When an exercise lever is let down, its tail lands on a rubber buffer. Between the tail and the buffer's steel plate a spacer block is needed. The lever is 50 mm wide, and its underside is flat for 40 mm between corners rounded to 5 mm; the plate's face lies 29 mm below it on the middle line, parallel along the lever but inclined about 5° across it. The plate measures 120 × 60 mm. Two M6 screws, 65 mm apart along the lever, come up through it and stand about 2.5 mm proud inside the block's outline. With the plates at rest the block carries about 1.2 kN, and more when they are set down hard. The yearly need is 600.

Strength hardly matters here: a tube wall of about 850 mm² carries 1.2 kN at 1.4 MPa, which leaves plenty for a hard landing. The screws decide the size. Their outer edges reach 35.5 mm from the middle. A 75 mm tube with a 3 mm wall has only 34.5 mm inside, so the screws would foul it. I take 100 × 50 × 3 tube in S235, which has 47 mm, and is as wide as the lever.

The tube stands on end, so its walls carry the load straight from plate to lever. The long walls stand over the lever's rounded corners, where the weld fills the groove. One end is sawn square and the other at about 5°, so that the buffer meets its stop flat. The 120 × 60 mm plate leaves a ledge all round for the weld. The screw holes vent the block.

CAD program (FreeCAD, mm):

```python
"""Rest block. The origin is on the lever's centre line, 37.5 mm above its underside; z points down to the plate."""

import FreeCAD as App
import Part
from FreeCAD import Vector
from math import atan, cos, degrees, radians, tan

WIDE, NARROW, CORNER = 75, 50, 5  # frame tube
WALL = 3
PLATE = 6
SOLE = 12
FLOOR = SOLE + PLATE  # underside of the rails
DECK = FLOOR + WIDE
UPRIGHT_AT, UPRIGHT_LEAN, UPRIGHT_TOP = 705, 9, 1210
STOP_AT, STOP_LEG = 1005, 205  # the stop rail leaves the upright square, so that it needs no mitre
PIVOT_Z = 1390
PIVOT_IN = 50
TILT = 7
REST_ANGLE = 39.5
REST_AT = 620
REST_SECTION = (100, NARROW, WALL)
BUMPER = (105, 50, 35)
STOCK = 50  # length before the far end is mitred


def tand(angle):
    return tan(radians(angle))


def pos(x, y, z):
    return App.Placement(Vector(x, y, z), App.Rotation())


def turn(axis, angle):
    return App.Placement(Vector(0, 0, 0), App.Rotation(axis, angle))


X, Y = Vector(1, 0, 0), Vector(0, 1, 0)

# Frames are relative to the side rail
UPRIGHT = pos(UPRIGHT_AT, 0, DECK) * turn(Y, UPRIGHT_LEAN)
STOP_FALL = degrees(atan(tand(REST_ANGLE) * cos(radians(TILT))))  # parallel to the lever at rest
STOP_RAIL = UPRIGHT * pos(0, 0, STOP_AT) * turn(Y, 90)
STOP_END = STOP_RAIL * pos(0, 0, STOP_LEG) * turn(Y, STOP_FALL - UPRIGHT_LEAN)
STOP_TOP = STOP_END * pos(-WIDE / 2, 0, 0) * turn(Y, -90)
HEAD = pos(UPRIGHT_AT + (UPRIGHT_TOP - DECK) * tand(UPRIGHT_LEAN), 0, UPRIGHT_TOP)
PIVOT = HEAD * pos(0, PIVOT_IN, PIVOT_Z - UPRIGHT_TOP) * turn(X, -TILT)
ARM = PIVOT * turn(Y, REST_ANGLE)
REST_FACE = STOP_TOP * pos(0, 0, BUMPER[2] + PLATE)
REST_BLOCK = ARM * pos(REST_AT, 0, 0) * turn(X, 180)

w, h, wall = REST_SECTION
underside = WIDE / 2  # of the lever


def bar(width, height, radius):
    box = Part.makeBox(width, height, STOCK, Vector(-width / 2, -height / 2, underside))
    upright_edges = [e for e in box.Edges if e.BoundBox.ZLength > STOCK / 2]
    return box.makeFillet(radius, upright_edges)


bore = bar(w - 2 * wall, h - 2 * wall, CORNER - wall)
tube = bar(w, h, CORNER).cut(bore)

# The face that the block rests on looks into the tube; all behind it goes
waste = Part.makeBox(1000, 1000, 100, Vector(-500, -500, -100))
waste.Placement = REST_BLOCK.inverse() * REST_FACE

result = tube.cut(waste)
Part.show(result)
```
